At the top of a fixed carriage, a plate must close the gap round a travelling beam and serve as its end stop. Datum: the beam's middle, x towards the motor, y to the rear.

- Beam: x up to 40, y from −45 to 45, but cut back to x = 29 or 30 from y = −16 to 42, and to x = 37 behind that. In that cut runs a rack, x 30 to 47, y 25 to 42.
- Sensor flags on the beam's rear reach x = 39, y = 53.
- Guide blocks end at x = −3. Side walls: y = ±66.
- Motor wall: a seat at x = 62 with a shoulder 20 mm below the carriage's top. M4 screws come through at y = ±59, 12 mm below the top.
- Two buffers, 16 mm in diameter, strike downward at x = 60, y = ±35, with about 6 kN together.

It has to go in from the motor side. We build 300 carriages a year.

The plate is a C, open towards the guide blocks, so it slides on from the motor side with the beam in place. Its opening clears the common outline of beam, rack and flags by 1.5 to 2.5 mm along its faces and by at least 0.8 mm at the corners. A tongue reaches into the beam's cut to close most of that gap too.

It is 20 mm thick and fills the seat from the shoulder to the carriage's top. The blow passes straight into the shoulder. With 2 mm of depth and about 123 mm bearing, 6 kN gives 24 MPa, low for 6061-T6. The two M4 threads, 12 mm deep, only keep the plate from tipping.

Behind the buffers the solid web is 20.5 mm wide beside the beam and 13.5 mm beside the rack. The side walls have 0.4 mm of play, so the plate doesn't spread them.

It is milled from plate, which suits this stepped outline at a few hundred a year, with corner radii of 3.2 mm for an ordinary cutter, and anodised.

CAD program (build123d, mm):

```python
"""Upper end plate."""

from typing import NamedTuple
from build123d import *

PITCH = {3: 0.5, 4: 0.7, 5: 0.8, 6: 1.0, 8: 1.25, 12: 1.5}
CLEAR = {3: 3.4, 4: 4.5, 5: 5.5, 6: 6.6, 8: 9}
SINK = {3: 6, 4: 8, 5: 9.5, 6: 11, 8: 14}
REAM_LEAD = 0.3
BEAM_X = 80
BEAM_Y = 90
REAR_SLOT_X = 5
REBATE_Y = -16
RAIL_X = -20
GUIDE_W = 34
RACK_W = 17
RACK_H = 17
RACK_SEAT, RACK_BACK = 30, 42
CARRIAGE_L = 260
CARRIAGE_W = 156
PLATE_T = 12
INNER_Y = CARRIAGE_W / 2 - PLATE_T
SIDE_X1 = 60
END_SCREW_Y = 59
END_SCREW_Z = 118
END_T, END_GAP, END_PLAY, END_R = 20, 1.5, 0.4, 3.2
END_STEP = 2
END_X0, END_X1 = RAIL_X + GUIDE_W / 2 + END_GAP, SIDE_X1 + END_STEP
LIMIT_X = 34
HOME_X = 14
CAM_T = 8
CAM_PAST = 5
CAM_GAP = 2  # room over and beside the flags where they pass the end plates
LIMIT_REACH, HOME_REACH = (x + CAM_PAST - REAR_SLOT_X for x in (LIMIT_X, HOME_X))


class Holes(NamedTuple):
    """Like holes in one face. kind: "tap", "ream", or "clear" for a screw of that size, counterbored by sink."""
    kind: str
    size: float
    face: Plane
    points: list
    depth: float
    blind: bool = False
    sink: float = 0
    pilot_to: float = 0
    fine: float = 0

    @property
    def pitch(self):
        return self.fine or PITCH[self.size]

    @property
    def drilled(self):
        """Depth of the pilot under a blind thread or reamed seat."""
        return self.pilot_to or self.depth + (2.5 * self.pitch if self.kind == "tap" else 1)

    @property
    def pilot(self):
        return self.size - (self.pitch if self.kind == "tap" else 0.2)

    def seats(self, place):
        """Where the heads of the screws bear, once the piece stands at place."""
        return [place * self.face.location * Pos(u, v, -self.sink) for u, v in self.points]


def both(*values):
    return sorted(side * v for v in values for side in (-1, 1))


def drill(patterns):
    """Cuts the patterns into the part that is being built."""
    for h in patterns:
        with Locations(h.face), Locations(*h.points):
            if h.kind == "clear":
                Hole(CLEAR[h.size] / 2, h.depth)
                if h.sink:
                    Hole(SINK[h.size] / 2, h.sink)
            else:
                Hole(h.size / 2, h.depth)
                if h.blind:
                    Hole(h.pilot / 2, h.drilled)
                if h.kind == "ream":
                    Cone(h.size / 2, h.size / 2 + REAM_LEAD, REAM_LEAD, align=(Align.CENTER, Align.CENTER, Align.MAX), mode=Mode.SUBTRACT)


def outline(corners):
    """A sketch through corners (u, v) or (u, v, radius), counter-clockwise."""
    with BuildSketch(mode=Mode.PRIVATE) as shape:
        Polygon(*[c[:2] for c in corners], align=None)
        for c in corners:
            if len(c) > 2:
                fillet(shape.vertices().sort_by_distance((*c[:2], 0))[0], c[2])
    return shape.sketch


END_Y, END_BAR_X = INNER_Y - END_PLAY, RACK_SEAT + RACK_W + END_GAP
END_OPENING = [
    (END_X0, BEAM_Y / 2 + CAM_T + CAM_GAP), (REAR_SLOT_X + LIMIT_REACH + CAM_GAP, BEAM_Y / 2 + CAM_T + CAM_GAP, END_R),
    (REAR_SLOT_X + LIMIT_REACH + CAM_GAP, RACK_BACK + END_GAP, 1), (END_BAR_X, RACK_BACK + END_GAP, END_R),
    (END_BAR_X, RACK_BACK - RACK_H - END_GAP, END_R), (RACK_SEAT + END_GAP, RACK_BACK - RACK_H - END_GAP, 1),
    (RACK_SEAT + END_GAP, REBATE_Y + END_GAP, 1), (BEAM_X / 2 + END_GAP, REBATE_Y + END_GAP, END_R),
    (BEAM_X / 2 + END_GAP, -BEAM_Y / 2 - END_GAP, END_R), (END_X0, -BEAM_Y / 2 - END_GAP),
]
END_OUTLINE = [(END_X0, -END_Y), (END_X1, -END_Y), (END_X1, END_Y), (END_X0, END_Y), *END_OPENING]
END_Z = (CARRIAGE_L - END_T) / 2


def end_plate_holes(out):
    face = Plane((END_X1, 0, out * (END_SCREW_Z - END_Z)), (0, 1, 0), (1, 0, 0))
    return [Holes("tap", 4, face, [(v, 0) for v in both(END_SCREW_Y)], 12, True)]


out = 1

with BuildPart() as end:
    extrude(outline(END_OUTLINE), END_T / 2, both=True)
    drill(end_plate_holes(out))

result = end.part
```
